We need 400,000 of these a year: each turns the rotation of a toy robot's crankshaft into a circle of 3.5 mm radius for an acetal yoke. The shaft is a steel hexagon, 2.5 mm across flats; the yoke is 3.6 mm thick and its eye is bored 12.8 mm. Two of these pieces sit side by side on each shaft, half a turn apart, in a length of 11 mm, and their yokes must not touch. The shaft turns at about 100 rpm, and one piece passes up to 0.165 N m when a leg is held.

The piece is a round sheave with a hexagon hole 3.5 mm off its centre, moulded in nylon as a wear partner for the acetal yoke. At 12.6 mm the sheave has 0.2 mm of play in the eye and still leaves 1.4 mm of wall at the hexagon's nearest corner.

The running track is 4 mm wide for a 3.6 mm yoke. A flange 15.6 mm across and 1.4 mm thick closes one side and keeps the neighbouring yokes apart. Each piece is 5.4 mm long, so two take 10.8 of the 11 mm.

The hexagon is 0.04 mm under size and holds by its press fit. Passing 0.165 N m over 5.4 mm of length puts roughly 20 MPa on its flats, which nylon can take. The thick side of the sheave is hollowed by a blind pocket, but that alone doesn't even out the wall: on each side of the hexagon it leaves a lump 4.3 mm across, against walls of 1.4 mm, and the track would sink there as it cools. So each lump has a blind hole 1.5 mm across and 4 mm deep, from the same face as the pocket, 1.1 mm from the shaft's axis toward the sheave's centre and 3.3 mm to the side. That leaves at least 1.3 mm of wall all round it, and no spot thicker than about 2.7 mm, close to the 2.3 mm beside the pocket.

The model, in build123d:

```python
"""Eccentric. A sheave with a flange, keyed to the hexagon shaft one throw off its centre."""

import math
from build123d import *

DRAFT = 1.0
FINE = 0.6
THROW = 3.5
SHEAVE_D = 12.6
SHEAVE = 5.4
HEX = 2.5


def polar(r, angle, u=0.0, v=0.0):
    return u + r * math.cos(math.radians(angle)), v + r * math.sin(math.radians(angle))


def slope(angle):
    return math.tan(math.radians(angle))


def poly(*points):
    """A sketch through corners (u, v) or (u, v, radius). Like every sketch here it can be drawn inset."""
    if sum(a[0] * b[1] - b[0] * a[1] for a, b in zip(points, points[1:] + points[:1])) < 0:
        points = points[::-1]

    def draw(inset=0.0):
        corners = []
        for k, p in enumerate(points):
            before, here, after = (Vector(*q[:2]) for q in (points[k - 1], p, points[(k + 1) % len(points)]))
            a, b = (here - before).normalized(), (after - here).normalized()
            turn, inward = math.atan2(a.cross(b).Z, a.dot(b)), Vector(-a.Y - b.Y, a.X + b.X) / (1 + a.dot(b))
            here += inward * inset
            if len(p) < 3 or not p[2]:
                corners.append([here])
                continue
            r = max(p[2] - math.copysign(1, turn) * inset, 0.2)
            run, rise = r * math.tan(abs(turn) / 2), r / math.cos(turn / 2) - r
            corners.append([here - a * run, here + (b - a).normalized() * rise, here + b * run])
        edges = []
        for this, following in zip(corners, corners[1:] + corners[:1]):
            if len(this) > 1:
                edges.append(Edge.make_three_point_arc(*this))
            if (following[0] - this[-1]).length > 1e-5:
                edges.append(Edge.make_line(this[-1], following[0]))
        return Wire(edges)

    return draw


def disc(u, v, d):
    return lambda inset=0.0: Wire.make_circle(d / 2 - inset, Plane(origin=(u, v, 0), x_dir=(0.8, 0.6, 0), z_dir=(0, 0, 1)))


def hexagon(u, v, flats, turn=0):
    return poly(*[polar(flats / math.sqrt(3), turn + 60 * k, u, v) for k in range(6)])


def plane(axis, height):
    """Sketches along x are drawn in (y, z), along y in (x, z), along z in (x, y)."""
    return {"x": Plane.YZ, "y": Plane.XZ, "z": Plane.XY}[axis].offset(-height if axis == "y" else height)


def stack(axis, sketch, *levels):
    """A ruled loft of one sketch through (height, inset) levels: walls with chamfers."""
    return Solid.make_loft([plane(axis, height) * sketch(inset) for height, inset in levels], ruled=True)


def pad(axis, sketch, start, end, draft=DRAFT, inset=0.0, edge=0.0):
    """An extrusion that is full size at start and tapers toward end, where edge is its chamfer."""
    if not draft and not edge:
        return Solid.extrude(Face(plane(axis, start) * sketch(inset)), plane(axis, end).origin - plane(axis, start).origin)
    taper = inset + abs(end - start) * slope(draft)
    return stack(axis, sketch, (start, inset), *([(end - math.copysign(edge, end - start), taper), (end, taper + edge)] if edge else [(end, taper)]))


def peg(axis, place, d, start, end, draft=FINE, edge=0.0):
    return pad(axis, disc(*place, d), start, end, draft, edge=edge)


def bore(axis, place, d, start, end):
    return pad(axis, disc(*place, d), start, end, 0)


def put(*features):
    add(list(features))


def cut(*features):
    add(list(features), mode=Mode.SUBTRACT)


with BuildPart() as part:
    put(peg("z", (THROW, 0), SHEAVE_D, SHEAVE - 1.4, 0), bore("z", (THROW, 0), SHEAVE_D + 3, SHEAVE - 1.4, SHEAVE))
    cut(pad("z", hexagon(0, 0, HEX - 0.04), -1, 7, 0), pad("z", poly((3.2, -4.5, 0.6), (8.2, -2.4, 2), (8.2, 2.4, 2), (3.2, 4.5, 0.6)), -0.1, SHEAVE - 1.4))
    cut(*[peg("z", (1.1, s * 3.3), 1.5, -0.1, SHEAVE - 1.4) for s in (-1, 1)])  # core the lumps beside the hexagon, so that the track doesn't sink

result = part.part
```
